- Carries six cross axles, and with them all the road wheels of one rubber track.
- Datum: the beam's middle, at axle height. Axles at ±97.5, ±292.5 and ±487.5 mm, each in a round boss 38 mm across and 80 mm long.
- It hangs between pairs of flat hangers, 80 mm apart inside, on M12 cross bolts at 0, ±195 and ±390 mm. Each bolt runs in a 20 mm sleeve.
- Room: the track's guide horns pass 51 mm below the axles and sweep round each end axle at a 51 mm radius. A frame beam lies 63 mm above.
- If the track lifts, its horns skid along the beam's underside.
- Worst load: half the laden machine, 5.8 kN, on an end axle.
- Mud, stones and water. 120 a year.

One straight tube can line up all six axles and still unbolt with its wheels. I take 80 x 60 x 4 mm S235, with the 80 mm side across to fill the space between the hangers.

The end axle overhangs the last bolt by 97.5 mm: 5.8 kN × 97.5 mm = 566 N m. At that bolt, with the sleeve's hole taken out, 18.9 cm³ remain, so the stress is 30 MPa.

The horns limit the ends. At 1045 mm the beam runs 35 mm past each end axle. With 30 mm of half-height its corners reach 46 mm from the axle, inside the 51 mm sweep, and 16 mm of wall is left beyond the boss hole.

The holes, 38.2 mm for bosses and 20.2 mm for sleeves, go through both side walls in one drilling jig, which sets the axles' alignment. Top and bottom stay unbroken, so lifted horns find a smooth rail.

The part in FreeCAD (millimetres):

```python
"""Axle beam."""

import FreeCAD as App
import Part
from FreeCAD import Vector

BEAM_TUBE = (80, 60, 4, 6)  # w, h, wall, r
SLEEVE_HOLE = 20.2
WHEEL_COUNT = 6
WHEEL_PITCH = 195
AXLE_BEAM = (BEAM_TUBE, 1045)  # section, and length on the centre line
BOSS_HOLE = 38.2


def rounded_bar(length, w, h, r):
    """A solid bar along x, centred on the origin, with its long edges rounded."""
    bar = Part.makeBox(length, w, h, Vector(-length / 2, -w / 2, -h / 2))
    return bar.makeFillet(r, [e for e in bar.Edges if e.BoundBox.XLength > length / 2])


def tube(cut):
    """A length of hollow section along x."""
    (w, h, wall, r), length = cut
    outer = rounded_bar(length, w, h, r)
    inner = rounded_bar(length, w - 2 * wall, h - 2 * wall, r - wall)
    return outer.cut(inner)


def cross_holes(diameter, count):
    """A row of cutters along y, spaced at the wheel pitch about the middle of the beam."""
    w = BEAM_TUBE[0]
    return [
        Part.makeCylinder(
            diameter / 2,
            2 * w,
            Vector((i - (count - 1) / 2) * WHEEL_PITCH, -w, 0),
            Vector(0, 1, 0),
        )
        for i in range(count)
    ]


holes = cross_holes(BOSS_HOLE, WHEEL_COUNT) + cross_holes(SLEEVE_HOLE, WHEEL_COUNT - 1)

result = tube(AXLE_BEAM).cut(holes)
Part.show(result)
```
